Design the body that ties a shaft bearing to a conveyor frame. Heights count from the frame face, positions from the shaft axis.

- Bearing: its outside is a 72 mm steel sphere (0/-0.013), 20 mm wide, centred at height 19. It must tilt 2 degrees each way and go in and out whole, from the frame side.
- A 2.5 mm pin stands 1.5 mm out of the sphere at height 14.5, 30 degrees round from the side opposite the bolts, anticlockwise as one looks towards the frame. It should stop the ring creeping.
- Grease enters the ring through a 1.5 mm hole at height 24.7, opposite the bolts, from a 1/4-28 UNF nipple with 5 mm of thread.
- Three M8 bolts: two 46 apart at 55 from the axis, one midway at 87.
- A hex key reaches in from the side at height 37.4.

Loads are 2.7 kN across the shaft, any way, and 3 kN towards the frame, which may end short of the shaft. Keep within 50 mm each side of the axis. Dusty, -10 to 80 °C. We need 20,000 a year.

The bolts sit to one side, so this is a round boss with a tab. Grey iron, sand cast, gives the shape directly and grows with heat much as the steel ring does, so the seat keeps its fit.

The boss is 90 mm across and stops at height 34, below the key. The tab is 15 mm thick, with a sloping 12 mm rib. At the near bolts, 3 kN × 55 mm gives about 83 MPa, against about 225 MPa for the iron at this thickness. The tab's sides sweep into the boss on a 50 mm radius, where side loads strain it most.

Two cast slots from the back let the ring in edgewise. They end just past the sphere's centre, so the seat's front half still backs the ring there. A cast notch gives the pin about 1.7 mm to each side. A 3 mm wide groove round the seat feeds the grease hole when the ring tilts.

The back and the seat are turned in one chucking. Draft is 2 degrees.

The part in CadQuery (millimetres):

```python
"""Housing."""

import math
import cadquery as cq

SPHERE_D = 72  # ring 0/-0.013 in a J7 seat (ISO 3228): a transition fit, from 0.012 tight to 0.031 slack, so that it swivels and has little shake
OUTER_W = 20
FEED_Z = 5.7  # grease way
PIN_ANGLE = 120
DRAFT = 2
BACK_STOCK = 2.5  # faced off; the mould parts under it
PARTING = cq.Plane(origin=(0, 0, -BACK_STOCK), xDir=(1, 0, 0), normal=(0, 0, 1))
BALL_Z = 19
BOSS_D, BOSS_H, BOSS_ROUND, BOSS_BLEND = 90, 34, 2, 7
TAB_W, TAB_T, TAB_ROUND = 70, 15, 3
SHOULDER_Y, SHOULDER_R, TAPER, TIP_R = 61.9, 10, 38, 12
SWEEP_Y, SWEEP, SWEEP_R = 38, 12, 50  # the tab's sides sweep widely into the boss, where side loads strain it most
BOLT_HOLE, BOLT_SPAN, BOLT_ROW, BOLT_STEP = 10, 46, 55, 32
BOLTS = [(-BOLT_SPAN / 2, -BOLT_ROW), (BOLT_SPAN / 2, -BOLT_ROW), (0, -BOLT_ROW - BOLT_STEP)]
RIB_W, RIB_TOP, RIB_END, RIB_ROUND, RIB_BLEND = 12, 30, 75, 1.5, 3
SEAT_FRONT, SEAT_REAR = BALL_Z + OUTER_W / 2, BALL_Z - OUTER_W / 2
SEAT_BORE = 69.5  # takes the sharp edges off the seat
MOUTH_D, MOUTH_SLOPE, MOUTH_ROUND = 71.5, 10, 1.5
RELIEF_D, RELIEF_W, RELIEF_CORNER = 76.5, 53, 3
RECESS_D, CORE_ROUND = 72.5, 2  # behind the seat; it and the slots and notch have their sizes at the parting
SLOT_D, SLOT_W, SLOT_TOP = 76, OUTER_W + 4, BALL_Z + 0.5  # the loading slots end at the plane of the balls
NOTCH_W, NOTCH_R, NOTCH_TOP = 7, 39, BALL_Z - 1  # for the stop pin
GROOVE_D, GROOVE_W, GROOVE_Z = 74, 3, BALL_Z + FEED_Z  # grease groove
PORT_Z, PORT_Y, PORT_SPOT = BALL_Z + 4, 43, 10  # the port is tapped through, across the groove
NIPPLE_D = 6.35


def tan(degrees):
    return math.tan(math.radians(degrees))


def drafted_boss(d, top):
    """A round boss that rises from the parting."""
    high = BACK_STOCK + top
    cone = cq.Solid.makeCone(d / 2, d / 2 - high * tan(DRAFT), high, cq.Vector(0, 0, -BACK_STOCK), cq.Vector(0, 0, 1))
    return cq.Workplane(obj=cone).rotate((0, 0, 0), (0, 0, 1), 90)


def housing_body():
    """Boss, tab and rib, as the pattern gives them."""
    run = RIB_END - BOSS_D / 2
    spread = 2 * RIB_TOP * tan(DRAFT)
    slope = cq.Plane(origin=(0, -RIB_END, TAB_T), xDir=(1, 0, 0), normal=(0, TAB_T - RIB_TOP, run))
    rib = (
        cq.Workplane(slope)
        .center(0, run / 2)
        .rect(RIB_W, run + 20)
        .workplane(offset=-RIB_TOP)
        .rect(RIB_W + spread, run + 20 + spread)
        .loft(ruled=True)
        .faces(">Z")
        .edges("not |X")
        .fillet(RIB_ROUND)
        .intersect(
            cq.Workplane(origin=(0, 0, TAB_T / 2)).box(200, 200, BOSS_H, centered=(True, True, False))
        )
    )

    side = [(TAB_W / 2, -SHOULDER_Y), (TAB_W / 2, -SWEEP_Y), (TAB_W / 2 + SWEEP_Y / 2 * tan(SWEEP), -SWEEP_Y / 2)]
    tip = (0, -SHOULDER_Y - TAB_W / 2 / tan(TAPER))
    tab = (
        cq.Sketch()
        .polygon([tip, *side, *[(-x, y) for x, y in side[::-1]], tip])
        .vertices(">>Y[2]")
        .fillet(SWEEP_R)
        .reset()
        .vertices(">>Y[1]")
        .fillet(SHOULDER_R)
        .reset()
        .vertices("<Y")
        .fillet(TIP_R)
        .reset()
    )
    body = (
        cq.Workplane(PARTING)
        .placeSketch(tab)
        .extrude(BACK_STOCK + TAB_T, taper=DRAFT)
        .faces(">Z")
        .edges("not >Y")
        .fillet(TAB_ROUND)
        .union(drafted_boss(BOSS_D, BOSS_H))
    )
    # Where the tab runs into the wall of the boss
    body = (
        body.faces(">Y")
        .edges(cq.selectors.BoxSelector((-BOSS_D, -BOSS_D, 1), (BOSS_D, -1, BOSS_H - 1)))
        .fillet(BOSS_BLEND)
        .union(rib)
    )
    # Round the foot of the rib, without the long edges of its own rounds
    body = (
        body.edges(
            cq.selectors.BoxSelector((-RIB_W, -RIB_END - 1, 0), (RIB_W, 0, BOSS_H), boundingbox=True)
        )
        .filter(lambda e: e.Length() < run)
        .fillet(RIB_BLEND)
    )
    return body.faces(">Z").edges().fillet(BOSS_ROUND)


def make_casting():
    """The body with its cast hollows before and behind the seat."""
    # Mouth, with a relief on each side
    y = RELIEF_W / 2
    inner = math.sqrt(MOUTH_D**2 - RELIEF_W**2) / 2
    outer = math.sqrt(RELIEF_D**2 - RELIEF_W**2) / 2
    rim = (
        cq.Workplane(origin=(0, 0, BOSS_H))
        .moveTo(outer, -y)
        .threePointArc((RELIEF_D / 2, 0), (outer, y))
        .lineTo(inner, y)
        .threePointArc((0, MOUTH_D / 2), (-inner, y))
        .lineTo(-outer, y)
        .threePointArc((-RELIEF_D / 2, 0), (-outer, -y))
        .lineTo(-inner, -y)
        .threePointArc((0, -MOUTH_D / 2), (inner, -y))
        .close()
        .val()
    )
    rim = rim.fillet2D(RELIEF_CORNER, rim.Vertices())
    depth = BOSS_H - SEAT_FRONT
    foot = rim.offset2D(-depth * tan(MOUTH_SLOPE), "intersection")[0].moved(cq.Location((0, 0, -depth)))
    casting = housing_body().cut(cq.Workplane(obj=cq.Solid.makeLoft([rim, foot], True)))
    front = casting.faces(">Z").val()
    floor = casting.faces("|Z").faces(">Z[-2]").val()
    casting = casting.newObject(floor.Edges() + front.innerWires()[0].Edges()).fillet(MOUTH_ROUND)

    # Two loading slots and the rear recess
    x = math.sqrt(SLOT_D**2 - SLOT_W**2) / 2
    slots = (
        cq.Workplane(PARTING)
        .moveTo(x, -SLOT_W / 2)
        .threePointArc((SLOT_D / 2, 0), (x, SLOT_W / 2))
        .lineTo(-x, SLOT_W / 2)
        .threePointArc((-SLOT_D / 2, 0), (-x, -SLOT_W / 2))
        .close()
        .extrude(BACK_STOCK + SLOT_TOP, taper=DRAFT)
        .edges("not <Z")
        .fillet(CORE_ROUND)
    )
    recess = drafted_boss(RECESS_D, SEAT_REAR).faces(">Z").edges().fillet(CORE_ROUND)

    # Notch for the stop pin
    notch = (
        cq.Workplane(PARTING)
        .moveTo(NOTCH_R / 2, 0)
        .rect(NOTCH_R, NOTCH_W)
        .extrude(BACK_STOCK + NOTCH_TOP, taper=DRAFT)
        .edges("not <Z")
        .fillet(CORE_ROUND)
        .rotate((0, 0, 0), (0, 0, 1), PIN_ANGLE)
    )
    return casting.cut(slots).cut(recess).cut(notch)


housing = make_casting().cut(cq.Workplane(PARTING).box(300, 300, 2 * BACK_STOCK))

# Spherical seat and the grease groove round it
housing = (
    housing.cut(cq.Workplane(origin=(0, 0, BALL_Z)).sphere(SPHERE_D / 2))
    .cut(cq.Workplane().circle(SEAT_BORE / 2).extrude(BOSS_H))
    .cut(cq.Workplane(origin=(0, 0, GROOVE_Z)).cylinder(GROOVE_W, GROOVE_D / 2))
)
housing = housing.cut(cq.Workplane().pushPoints(BOLTS).circle(BOLT_HOLE / 2).extrude(BOSS_H))

# Nipple port: spot face and 1/4-28 UNF thread
port = cq.Workplane("ZX", origin=(0, PORT_Y, PORT_Z))
housing = housing.cut(port.circle(PORT_SPOT / 2).extrude(PORT_SPOT))
port = cq.Workplane("ZX", origin=(0, PORT_Y, PORT_Z))
housing = housing.cut(port.circle(NIPPLE_D / 2).extrude(-PORT_Y / 2))

result = housing
```
